This panel closes the front of a saw cabinet's base and ties its two sides together. Measure from the panel's outer face, its centreline and the sides' lower edge.

1. The sides' flat flanges face each other 390 mm apart and reach 28 mm back. Each takes three M6 bolts, 15 mm behind the outer face, at heights of 40, 240 and 440 mm.
2. The upper body stands on the panel at a height of 480 mm, its front wall flush with the outer face. Two M6 bolts hold it, 160 mm either side of centre and 15 mm back.
3. The body presses down with up to 1,000 N, spread along its front wall.
4. Spanners must reach the bolts from inside.
5. The saw stands in a dusty, unheated workshop.
6. 1,500 are needed a year.

The panel has to carry 1,000 N downwards and give bolting faces on three sides. A folded tray does both in one piece. It is DC01 sheet, 1.5 mm thick, laser-cut, folded and powder coated.

The load stands over the 390 mm wide face: 1,000 / (390 × 1.5) = 1.7 MPa. A flat sheet this wide, held at its edges, buckles at about 11 MPa, so 1.5 mm is enough.

All four edges are turned in by 28 mm, as deep as the sides' flanges. That leaves 13 mm beyond the bolt centres. The bolt holes are 6.6 mm. The lower edge ends 3 mm above that of the sides, so the sides alone set the height. The flanges stop 4.5 mm short of each corner, so the corners stay open and need no welding. The inner bend radius is one sheet thickness throughout.

The model, in CadQuery:

```python
"""Front panel."""

import cadquery as cq

SHEET = 1.5
BASE_H = 480
SEAM = 195
FLANGE = 28
BOLT_IN, SEAM_BOLTS, BODY_BOLTS = 15, (40, 240, 440), (-160, 160)


def bent(plane, a, depth):
    """The section of a sheet with both ends turned up; the inner radius is one thickness."""
    t, r = SHEET, 2 * SHEET
    return (
        cq.Workplane(plane)
        .moveTo(-a, depth)
        .lineTo(-a, r)
        .tangentArcPoint((-a + r, 0), relative=False)
        .lineTo(a - r, 0)
        .tangentArcPoint((a, r), relative=False)
        .lineTo(a, depth)
        .lineTo(a - t, depth)
        .lineTo(a - t, r)
        .tangentArcPoint((a - r, t), relative=False)
        .lineTo(-a + r, t)
        .tangentArcPoint((-a + t, r), relative=False)
        .lineTo(-a + t, depth)
        .close()
    )


def tray(width, length, depth):
    """A sheet on z = 0 with four flanges turned up."""
    sides = bent("XZ", width / 2, depth).extrude(length / 2 - 3 * SHEET, both=True)
    ends = bent("YZ", length / 2, depth).extrude(width / 2 - 3 * SHEET, both=True)
    return sides.union(ends)


seam_holes = (
    cq.Workplane("YZ", origin=(-SEAM, 0, 0))
    .pushPoints([(BOLT_IN, z) for z in SEAM_BOLTS])
    .circle(6.6 / 2)
    .extrude(2 * SEAM)
)
body_holes = (
    cq.Workplane("XY", origin=(0, 0, BASE_H))
    .pushPoints([(x, BOLT_IN) for x in BODY_BOLTS])
    .circle(6.6 / 2)
    .extrude(-SHEET)
)

panel = (
    tray(2 * SEAM, BASE_H - 3, FLANGE)
    .rotate((0, 0, 0), (1, 0, 0), -90)
    .translate((0, 0, BASE_H / 2 + 1.5))
    .cut(seam_holes)
    .cut(body_holes)
)

result = panel
```
